This plate closes the expansion slot at the computer's rear wall, carries the card and earths it. A drive tray slides out through it.

Datum: X back from the plate's outer face, Y up from the tray's centre line, Z up from the underside of the 1.57 mm board.

- Outline, foot and screw tab: PCIe CEM full height, 120.02 tall from Y -73, Z -1.27 to 17.15.
- Tray section, with its handle open: Y -37.2 to 36.8, Z 2.6 to 13.7.
- Board: front edge at X 1.9, top edge at Y 44.3.
- Two M3 screws come down through the board at X 15, Y ±38.5 and need thread here.
- Two M2 screws at X 9.8, Y ±34.8 pass up through it into the cage above the board.
- Nothing may reach more than 2.67 below the board.

The hand pushes or pulls up to 20 N along X. Dry indoor air. 20,000 a year.

The tray passes 1 mm above the board, so there is no room for fixing tabs on that side. I fold a flange 20.4 long under the board instead, and all four screws reach it there.

The material is 0.86 galvanised steel from a progressive die, painted dark grey, with the earthing faces masked so that bare zinc touches the computer. Bare sheet would give an M3 screw under two turns of thread. Extruded collars 1 mm high bring that to 1.86 mm, almost four turns, and end 1.86 below the board, inside the 2.67 allowed.

The opening is 76.2 x 12.06. It clears the tray by 0.18 below and 0.78 above, and by about 1 mm or more at the ends. The flange's bend has an inner radius of one thickness, which leaves 1.56 of flat strip below the opening. Slots at both ends of the flange let it fold without tearing the face. Two 1.5 holes in the flange are pilots for the die.

The model, in CadQuery:

```python
"""Bracket."""

import math
import cadquery as cq

AXIS = 73  # the bay's centre line over the bracket's foot
BOARD_TOP = 44.3
M3_Y = 38.5
M2_Y = 34.8
M3_X0 = 15
M2_XS = (9.8, 72.5)
BRACKET_SCREWS = [(M3_X0, s * M3_Y) for s in (1, -1)]
CAGE_SCREWS = [(x, s * M2_Y) for x in M2_XS for s in (1, -1)]
M2_CLEAR = 2.2
BRACKET_T = BRACKET_R = 0.86
FOOT_Y = -AXIS
TOP_Y = FOOT_Y + 120.02
NEAR_Z = -1.27
FAR_Z = NEAR_Z + 18.42
TOP_Z0, TOP_Z1, TOP_L = FAR_Z - 21.59, FAR_Z - 2.54, 11.43
NEAR_NECK, FAR_NECK = TOP_Y - 2.92, TOP_Y - 3.94
FOOT_STEP, FOOT_L, FOOT_R, KNEE_L, KNEE_ANGLE = 4.11, 7.27, 1.9, 5.07, 5
SCREW_SLOT_X, SCREW_SLOT_W = -5.08, 4.42
NOTCH_Z, NOTCH_W, NOTCH_L, NOTCH_ANGLE = 4.7, 3.05, 3.81, 30
OPENING_Z, OPENING_W, OPENING_L = 8.45, 12.06, 76.2
FLANGE_L, FLANGE_Y0, FLANGE_Y1, FLANGE_STEP_X = 20.4, -43.8, 40.7, 6.4
RELIEFS, RELIEF_Z = [(FLANGE_Y0 - 1.1, 2.2), (FLANGE_Y1 + 0.7, 1.4)], 1.5
COLLAR_H, PILOT_D, PILOTS = 1, 1.5, [(3.5, 20), (18.3, -20)]


def bracket_face():
    """The bracket's outline in Y and Z, run on past the bend of the screw tab."""
    knee, end = FOOT_Y + FOOT_L, TOP_Y + TOP_L + BRACKET_T
    depth = 2 * TOP_L
    face = (
        cq.Workplane("YZ")
        .polyline([
            (FOOT_Y, NEAR_Z + FOOT_STEP), (knee, NEAR_Z + FOOT_STEP), (knee + FOOT_STEP, NEAR_Z),
            (NEAR_NECK - NEAR_Z + TOP_Z0, NEAR_Z), (NEAR_NECK, TOP_Z0), (end, TOP_Z0),
            (end, TOP_Z1), (FAR_NECK, TOP_Z1), (FAR_NECK - FAR_Z + TOP_Z1, FAR_Z),
            (knee + FOOT_STEP, FAR_Z), (knee, FAR_Z - FOOT_STEP), (FOOT_Y, FAR_Z - FOOT_STEP),
        ])
        .close()
        .extrude(depth, both=True)
        .edges("|X").edges("<Y").fillet(FOOT_R)
    )
    face = face.cut(
        cq.Workplane("YZ")
        .center((FLANGE_Y0 + FLANGE_Y1) / 2, (TOP_Z0 + BRACKET_R) / 2)
        .rect(FLANGE_Y1 - FLANGE_Y0, BRACKET_R - TOP_Z0)
        .extrude(depth, both=True)
    )
    for y, w in RELIEFS:
        face = face.cut(
            cq.Workplane("YZ")
            .center(y, TOP_Z0)
            .slot2D(2 * (RELIEF_Z - TOP_Z0), w, 90)
            .extrude(depth, both=True)
        )
    return face.cut(
        cq.Workplane("YZ")
        .center(0, OPENING_Z)
        .rect(OPENING_L, OPENING_W)
        .extrude(depth, both=True)
        .edges("|X").fillet(0.3)
    )


def bracket_flange():
    """The flange's outline in X and Y."""
    flange = (
        cq.Workplane("XY")
        .polyline([
            (0, FLANGE_Y0), (FLANGE_L, FLANGE_Y0), (FLANGE_L, BOARD_TOP),
            (FLANGE_STEP_X, BOARD_TOP), (FLANGE_STEP_X, FLANGE_Y1), (0, FLANGE_Y1),
        ])
        .close()
        .extrude(5, both=True)
        .edges("|Z").edges("not <X").fillet(0.8)
    )
    for places, d in ((CAGE_SCREWS[:2], M2_CLEAR), (PILOTS, PILOT_D)):
        flange = flange.cut(
            cq.Workplane("XY").pushPoints(places).circle(d / 2).extrude(6, both=True)
        )
    return flange


t, r, mid = BRACKET_T, BRACKET_R, BRACKET_T / 2
collar_r = (3 + t) / 2

flange = (
    cq.Workplane("XZ")
    .moveTo(0, r + 0.1)
    .lineTo(0, r)
    .tangentArcPoint((t + r, -t), relative=False)
    .lineTo(FLANGE_L, -t)
    .lineTo(FLANGE_L, 0)
    .lineTo(t + r, 0)
    .tangentArcPoint((t, r), relative=False)
    .lineTo(t, r + 0.1)
    .close()
    .extrude(AXIS, both=True)
    .intersect(bracket_flange())
)
flange = flange.union(
    cq.Workplane("XY", origin=(0, 0, -t - COLLAR_H))
    .pushPoints(BRACKET_SCREWS)
    .circle(collar_r)
    .extrude(COLLAR_H)
)
flange = (
    flange.edges("%CIRCLE")
    .filter(lambda e: abs(e.radius() - collar_r) < 0.01 and e.Center().z > -t - COLLAR_H / 2)
    .fillet(0.4)
)
flange = flange.cut(
    cq.Workplane("XY").pushPoints(BRACKET_SCREWS).circle(3 / 2).extrude(5, both=True)
)

# the foot leans from the knee to the toe
lean = math.atan(math.sin(math.radians(KNEE_ANGLE)))
c, s = math.cos(lean), math.sin(lean)
toe_x = mid - KNEE_L * math.sin(math.radians(KNEE_ANGLE))
knee_y = FOOT_Y + KNEE_L + (r + mid) * math.tan(lean / 2)

bracket = (
    cq.Workplane("XY")
    .moveTo(toe_x + mid * c, FOOT_Y - mid * s)
    .lineTo(-r + (r + t) * c, knee_y - (r + t) * s)
    .tangentArcPoint((t, knee_y), relative=False)
    .lineTo(t, TOP_Y - r)
    .tangentArcPoint((-r, TOP_Y + t), relative=False)
    .lineTo(-TOP_L, TOP_Y + t)
    .lineTo(-TOP_L, TOP_Y)
    .lineTo(-r, TOP_Y)
    .tangentArcPoint((0, TOP_Y - r), relative=False)
    .lineTo(0, knee_y)
    .tangentArcPoint((-r + r * c, knee_y - r * s), relative=False)
    .lineTo(toe_x - mid * c, FOOT_Y + mid * s)
    .close()
    .extrude(FAR_Z, both=True)
    .intersect(bracket_face())
)

# the screw tab
bracket = bracket.faces("<X").edges("|Y").fillet(1.27)
bracket = bracket.cut(
    cq.Workplane("XZ", origin=(0, TOP_Y, 0))
    .center(SCREW_SLOT_X, TOP_Z0)
    .slot2D(2 * (NEAR_Z - TOP_Z0) + SCREW_SLOT_W, SCREW_SLOT_W, 90)
    .extrude(-t)
)
notch_mouth = NOTCH_W / 2 + NOTCH_L * math.tan(math.radians(NOTCH_ANGLE))
bracket = bracket.cut(
    cq.Workplane("XZ", origin=(0, TOP_Y, 0))
    .polyline([
        (-TOP_L, NOTCH_Z - notch_mouth), (NOTCH_L - TOP_L, NOTCH_Z - NOTCH_W / 2),
        (NOTCH_L - TOP_L, NOTCH_Z + NOTCH_W / 2), (-TOP_L, NOTCH_Z + notch_mouth),
    ])
    .close()
    .extrude(-t)
)

result = bracket.union(flange)
```
